An underwater valve bank and its electronics are kept dry by a folded stainless hood on a flange. Both ends of the hood are open, and this part closes one.
- The hood is 256.7 mm wide and 125 mm high outside, of 6.35 mm sheet, with upper corners of 18.35 mm outside radius.
- Each end takes four M16 fittings, either cable sockets or test plugs, with hexagons 20 mm across flats and nuts of the same size inside.
- The flange's screws lie 19 mm outside the hood's end edge, at 63 and 141 mm to each side of the middle, and are driven from straight above.
- Pressure: 20 m of water outside, air inside.
- 80 a year, the same part for both ends.

The plate follows the hood's outside, corners included, so it covers the cut edge of the sheet and can be welded all round from outside. It is laser-cut from 304, like the hood.

For thickness I take 0.2 MPa on a field 118.65 mm high and about twice as wide, held at its edges: 0.61 × 0.2 × 118.65² / 4.76² gives about 76 MPa. 4.76 mm is enough.

The screwdriver decides where the fittings go. Holes of 16.3 mm at 31 and 93 mm each side of the middle put the inner flange screws almost exactly between two fittings, with about 39 mm free between the hexagons. I set the holes 100 mm up. There the nuts still clear the hood's top, and the holes stay away from the middle of the field, where the plate bends most.

The part in CadQuery (millimetres):

```python
"""Hood end."""

import cadquery as cq

T5 = 4.76
T6 = 6.35
THICK_BEND_R = 12
GLAND_D = 16
HOOD_IN = (244, 324)
HOOD_H = 125
HOOD_GLAND_XS = (-93, -31, 31, 93)
HOOD_GLAND_Z = 100

HOOD_X = HOOD_IN[0] / 2 + T6

end = (
    cq.Workplane("XY")
    .box(2 * HOOD_X, HOOD_H, T5, centered=(True, False, False))
    .edges("|Z")
    .edges(">Y")
    .fillet(THICK_BEND_R + T6)
    .faces(">Z")
    .workplane(origin=(0, 0, 0))
    .pushPoints([(x, HOOD_GLAND_Z) for x in HOOD_GLAND_XS])
    .hole(GLAND_D + 0.3)
)

result = end
```
